On the panning head of a water monitor, this part holds a worm against a fixed wheel, and the motor that turns it. The origin is the pan axis at the worm's height, with x forward, y left and z up, in mm. The worm lies along y at x = −51.15; its bearings, 26 outside, sit from 30 to 38 on either side, and its thrust peaks at 0.85 kN. The head's flat rear face is at x = −36.15, from y −32 to 35 and z 9 to 72. Inside the part's reach are the fixed wheel, 88 across up to z = 5, its 92 mm housing below z = −7, and a 64 mm spigot. The motor's axis is at x −64.15, z 35.7, on a mount whose front edge is at x = −44.15, y 36 to 44. Two 5 mm pins on the wheel, at radius 36.5 and 75° either side of straight ahead, reach z = 8; panning must end on them just past 60°. A cover is held at y −33, z 63. Yearly need: 50.

Worm, motor and stop must keep their places to each other, so I make them one piece, milled from 6061 and anodised.

A 30 mm square block surrounds the worm. Both bearings sit in a single 26.03 mm bore that ends in a 21 mm one, so they can't be out of line; a cap closes the open end. A 94 mm relief from below clears wheel and housing.

An 8 mm plate rises from the block up the head's rear face. Three M5 screws hold it against that face, which sets the worm's centre distance, and two 5 mm dowels fix the worm's height. The plate runs past the head's left edge, where the motor mount is dowelled on, and screwed from the front. It also has the cover's M5 thread.

A 3.2 mm ledge reaches forward over the wheel to x = −30. The pins meet it at about 64°. At 36 N m the pin pushes with 36 / 0.024 = 1.5 kN, straight back into the block.

The ledge's top lies at z = 8.7, which leaves 0.3 mm to the head's underside at z = 9. Without that gap, a ledge that comes out a few hundredths high would keep the dowels from entering. The pins end at z = 8, so the gap takes nothing from their hold.

The model, in build123d:

```python
"""Worm bracket. Its origin lies on the pan axis, at the height of the worm."""

from math import asin, cos, degrees, pi, radians, sqrt
from build123d import *

PITCH = {3: 0.5, 4: 0.7, 5: 0.8, 6: 1.0, 8: 1.25, 10: 1.5, 12: 1.5, 16: 1.5}  # M12 and M16 are fine threads
CLEAR = {3: 3.4, 4: 4.5, 5: 5.5, 6: 6.6, 8: 9.0, 10: 11.0}
CAP_HEAD = {3: 5.5, 4: 7.0, 5: 8.5, 6: 10.0, 8: 13.0, 10: 16.0}
PRESS = 0.02
DOWEL_D = 5
B7000 = (10, 26, 8)
NECK_OD = 92
SPIGOT_SHOULDER = 64
WORM_MODULE = 1.5
WORM_D = 18
WHEEL_TEETH = 56
WORM_ANGLE = degrees(asin(WORM_MODULE / WORM_D))
WORM_LEAD = pi * WORM_MODULE / cos(radians(WORM_ANGLE))
WORM_CENTRES = (WORM_D + WHEEL_TEETH * WORM_LEAD / pi) / 2
WORM_SPAN = 30
WORM_BOX = 30
WORM_BOX_END = 44
PAN_WORM_Z = 463
CAP_SCREW = 11.5
SPUR_MODULE = 1
SPUR_TEETH = 38
SPUR_CENTRES = SPUR_MODULE * SPUR_TEETH
MOUNT_T, MOUNT_REACH, MOUNT_SCREW, MOUNT_DOWEL, MOUNT_DOWEL_D = 8, 20, 12, 5.5, 3
HEAD_X = (WORM_BOX / 2 - WORM_CENTRES, 30)
HEAD_Z = (472, 535)
BRACKET_T, BRACKET_SCREWS, BRACKET_DOWELS = 8, [(-19, 526), (24, 484), (22, 512)], [(-24, 487), (8, 527)]
PAN_MOTOR_X = HEAD_X[0] - BRACKET_T - MOUNT_REACH
PAN_MOTOR_Z = PAN_WORM_Z + sqrt(SPUR_CENTRES ** 2 - (PAN_MOTOR_X + WORM_CENTRES) ** 2)
POD_SCREW = (-33, 526)
LEDGE_T, LEDGE_GAP = 3.2, 0.3  # the gap under the head leaves the worm's height to the dowels
UPPER = (Align.CENTER, Align.CENTER, Align.MAX)
X, Y, Z = Vector(1, 0, 0), Vector(0, 1, 0), Vector(0, 0, 1)


def at(origin, z_dir=Z, x_dir=None):
    """A place whose z axis points along z_dir."""
    z_dir = Vector(z_dir).normalized()
    x_dir = x_dir or (Y if abs(z_dir.X) > 0.99 else X - z_dir * z_dir.X)
    return Location(Plane(origin=origin, x_dir=x_dir, z_dir=z_dir))


def block(xs, ys, zs, mode=Mode.ADD):
    with Locations((sum(xs) / 2, sum(ys) / 2, sum(zs) / 2)):
        Box(xs[1] - xs[0], ys[1] - ys[0], zs[1] - zs[0], mode=mode)


def drill(places, d, depth):
    """Holes from each place down its z axis."""
    with Locations(*places):
        Cylinder(d / 2, depth, align=UPPER, mode=Mode.SUBTRACT)


def tap(places, d, depth):
    """Blind tapped holes, drilled three pitches deeper than the thread."""
    drill(places, d, depth)
    drill(places, d - PITCH[d], depth + 3 * PITCH[d])


def counterbore(places, d, depth, sunk):
    drill(places, CLEAR[d], depth)
    drill(places, CAP_HEAD[d] + 1, sunk)


WORM_SEAT = WORM_SPAN + B7000[2]
WORM_BORE, WORM_WAY = B7000[1] + 0.03, 21  # a sliding fit: the bearing behind the cap is set with retaining compound
CAP_SCREWS = [(s * CAP_SCREW, s * CAP_SCREW) for s in (-1, 1)]


def worm_bore(end, length):
    """The bore of a worm's bearings, from the cap's face at end."""
    drill([end], WORM_BORE, 2 * WORM_SEAT)
    drill([end], WORM_WAY, length)
    tap([end * Location((*p, 0)) for p in CAP_SCREWS], 3, 7)


MOUNT_Y = WORM_BOX_END - MOUNT_T

half, face, top = WORM_BOX / 2, HEAD_X[0], HEAD_Z[1] - 2 - PAN_WORM_Z
ledge = HEAD_Z[0] - LEDGE_GAP - PAN_WORM_Z
rear = lambda points: [at((face - BRACKET_T, y, z - PAN_WORM_Z), -X) for y, z in points]
with BuildPart() as bracket:
    block((face - WORM_BOX, face), (-WORM_SEAT, WORM_BOX_END), (-half, half))
    block((face - BRACKET_T, face), (-WORM_SEAT, WORM_BOX_END), (half, top))
    block((face, -30), (-WORM_SEAT, WORM_BOX_END), (ledge - LEDGE_T, ledge))  # the stop pins meet this ledge
    drill([at((0, 0, -half), -Z)], 2 * (NECK_OD / 2 + 1), half + ledge - LEDGE_T)
    drill([(0, 0, ledge)], SPIGOT_SHOULDER + 2, LEDGE_T)
    worm_bore(at((-WORM_CENTRES, -WORM_SEAT, 0), -Y), WORM_SEAT + WORM_BOX_END)
    counterbore(rear(BRACKET_SCREWS), 5, BRACKET_T, 3.5)
    drill(rear(BRACKET_DOWELS), DOWEL_D + PRESS, BRACKET_T)
    drill(rear([(MOUNT_Y + MOUNT_T / 2, PAN_MOTOR_Z + s * MOUNT_SCREW) for s in (-1, 1)]), CLEAR[4], BRACKET_T)
    drill(rear([(MOUNT_Y + MOUNT_T / 2, PAN_MOTOR_Z + s * MOUNT_DOWEL) for s in (-1, 1)]), MOUNT_DOWEL_D + PRESS, BRACKET_T)
    drill(rear([POD_SCREW]), 5, BRACKET_T)

result = bracket.part
```
